- Keeps a work table from wandering on the floor of a water tank. Two of these, at diagonally opposite feet, fix its place.
- The table's foot has a round base of 60 mm diameter, widest between 3.6 and 6.6 mm above the floor. It is lowered in from above.
- The foot's weight, up to about 460 N, goes straight to the floor and not through this part. It only stops sideways sliding.
- The floor is a stainless skin 1.5 mm thick, which must stay watertight.
- Allow the table no more than 2 mm of movement either way.
- Always under tap water.
- 40 a year.

A low ring round the foot stops it in every direction and needs no hole in the skin. I saw it from 304 tube, 70 mm outside with a 4 mm wall, and weld it to the floor, so both sides of the weld are stainless.

The bore is 62 mm. That leaves 1 mm all round the 60 mm base: the foot drops in easily, and the table cannot shift by more than that.

The ring is 10 mm high, so it stands 3.4 mm above the widest part of the base and the foot cannot ride over it. The 4 mm wall gives the weld enough metal next to a 1.5 mm skin. Nothing else needs machining.

The part in FreeCAD (millimetres):

```python
"""Foot cup."""

import FreeCAD as App
import Part
from FreeCAD import Vector

FOOT_CUP = (70, 4, 10)

d, wall, h = FOOT_CUP
cup = Part.makeCylinder(d / 2, h)
cup = cup.cut(Part.makeCylinder(d / 2 - wall, h))

result = cup
Part.show(result)
```
